The stabilised camera head of our drone has its own battery, which has to hang from a horizontal aluminium tube, 25 mm in diameter. Please draw up the holder.

The pack measures 132 x 36 x 30 mm, with its length across the tube, and weighs 320 g. Its top lies 20 mm below the tube's axis, and its middle sits 8 mm to one side of it. Two 20 mm straps hold it, 42 mm to either side of its own middle. Plugs enter near one end of the pack and from below.

Along the tube there are 90 mm free between a motor bracket and an elbow, and the holder is slid within them to trim the head's balance. Over the last 16 mm before the elbow a controller case, 54 mm wide and centred under the tube, reaches up to 43 mm below the tube's axis, and the pack must stop short of it. The holder goes on over the tube's open end before the elbow. Landings reach 2.5 g. We need only 25 a year, and weight matters.

At 2.5 g the pack weighs 0.32 x 9.81 x 2.5 = 8 N, so this is a light part with an awkward shape. At 25 a year I print it in PA12 in one piece, with no tool and no screws between clamp and tray.

A ring with a 3 mm wall and 18 mm length goes round the tube. It is slit 1.5 mm at the top, and one M3 screw through two lugs closes it. Slackened, it slides for balance. The pack's underside lies 50 mm below the axis, so it would strike the controller case: of the 90 mm it can use 74, and with 36 mm taken by the pack the holder has 38 mm of travel.

A stem 22 mm wide leads down to a flat tray, 120 x 36 x 3 mm, whose underside lies 20 mm below the axis. The pack is strapped against it from below. The straps pass round tray and pack, so the tray needs no slots. It is 12 mm shorter than the pack, which keeps the pack's ends open.

Each strap pulls with 4 N, 39 mm or less from the stem: about 3 MPa in the tray.

The part in CadQuery (millimetres):

```python
"""Pack cradle. Clamps the pan tube, along y; the gimbal's pack is strapped under its tray."""

import cadquery as cq

CLEAR = {2: 2.4, 3: 3.4, 4: 4.5, 5: 5.5}
TUBE_D = 25
GIMBAL_PACK = (132, 36, 30)
GIMBAL_PACK_X = 8
CRADLE_DROP = 20

lug = cq.Workplane("XY").box(14, 18, 11).edges("|Y").fillet(2).translate((0, 0, 18))
bore = cq.Workplane("XZ").circle(TUBE_D / 2 + 0.02).extrude(10, both=True)
slit = cq.Workplane("XY").box(1.5, 20, 16).translate((0, 0, 18))
tray = (
    cq.Workplane("XY", origin=(GIMBAL_PACK_X, 0, -CRADLE_DROP))
    .rect(GIMBAL_PACK[0] - 12, GIMBAL_PACK[1])
    .extrude(3)
    .edges("|Z")
    .fillet(4)
)
screw = cq.Workplane("YZ", origin=(0, 0, 19)).circle(CLEAR[3] / 2).extrude(20, both=True)

cradle = (
    cq.Workplane("XZ")
    .circle(TUBE_D / 2 + 3)
    .extrude(9, both=True)
    .union(
        cq.Workplane("XY")
        .box(22, 18, CRADLE_DROP - 8)
        .translate((0, 0, -CRADLE_DROP / 2 - 4))
    )
    .union(lug)
    .cut(bore)
    .cut(slit)
    .union(tray)
    .cut(screw)
)

result = cradle
```
